The top of our pipette shows a bare motor end beside the top of a plastic case. Cover both with one piece that looks finished and wipes clean.

Datum: motor axis; z = 0 at the motor's top, y rearward.

- Motor: 28 mm square.
- Case: its top is also at z = 0 and spans x = -35 to -14.5, y = -18 to 26. It has M2.5 threaded inserts, 4 mm deep, at x = -19.5, y = -10 and 17.
- The robot's arm passes at x = 22. Above there is free space.

Nothing loads the piece but a hand that leans on it or a cloth with ethanol. We build 100 pipettes a year, one cap each, and there is no money for a mould.

With no mould and no real load, a nylon powder print in PA12 suits this cover. It is 49.5 x 41 mm at the base and 11 mm high, so it overlaps the motor by 1 mm on the right and stays just inside the case's outline elsewhere. The sides lean in by 8°. Straight from the powder the surface is grainy and porous, so it takes up dirt and doesn't wipe clean. We therefore have the caps vapour-smoothed, which seals them, before they are fitted.

A hollow 22 x 24 mm and 9 mm deep over the motor saves material and leaves a 2 mm roof. It ends at y = 12, 2 mm short of the motor's rear side, so that the motor's top closes it. A longer one, to y = 19, saves more but leaves a slot of 22 x 5 mm open from below, where dirt gathers out of a cloth's reach. The part over the case stays solid, because both screws pass through it. Their heads sink into counterbores 3 mm deep; an M2.5 x 12 screw then reaches 4 mm down, the full length of the insert. A fine groove runs over the cap along the line of the screws.

The part in CadQuery (millimetres):

```python
"""Motor cap, printed in PA12 and vapour-smoothed. Here z = 0 is the motor's mounting face; its top, the brief's z = 0, lies at z = 40."""

import cadquery as cq

CLEAR = 2.9  # for M2.5
BORE_D = 5  # counterbores for cap screws

NEMA11 = dict(length=40)
BODY_Y = (-18, 26)
CASE_STEP = (-35, 21)
CAP_H = 11
CAP_SEAM = -19.5
CAP_SCREWS = dict(at=[(CAP_SEAM, -10), (CAP_SEAM, 17)], sink=3)

base, front, rear = NEMA11["length"], BODY_Y[0] + 1, BODY_Y[1] - 2
top, lean = base + CAP_H, 1.9
left, right = CASE_STEP[0] + 0.5, 15

outline = cq.Sketch().rect(right - left, rear - front).vertices().fillet(2).reset()

part = (
    cq.Workplane("XY", origin=((left + right) / 2, (front + rear) / 2, base))
    .placeSketch(outline)
    .extrude(CAP_H, taper=8)
)

# the motor's top closes it
pocket = cq.Workplane("XY", origin=(0, 0, base)).rect(22, 24).extrude(CAP_H - 2)

# the seam
seam = (
    cq.Workplane("YZ", origin=(CAP_SEAM, 0, 0))
    .polyline(
        [
            (front, base),
            (front + 0.4, base),
            (front + lean, top - 0.4),
            (rear - lean, top - 0.4),
            (rear - 0.4, base),
            (rear, base),
            (rear, top),
            (front, top),
        ]
    )
    .close()
    .extrude(0.3, both=True)
)

result = (
    part.cut(pocket)
    .cut(seam)
    .copyWorkplane(cq.Workplane("XY", origin=(0, 0, top)))
    .pushPoints(CAP_SCREWS["at"])
    .cboreHole(CLEAR, BORE_D, CAP_SCREWS["sink"])
)
```
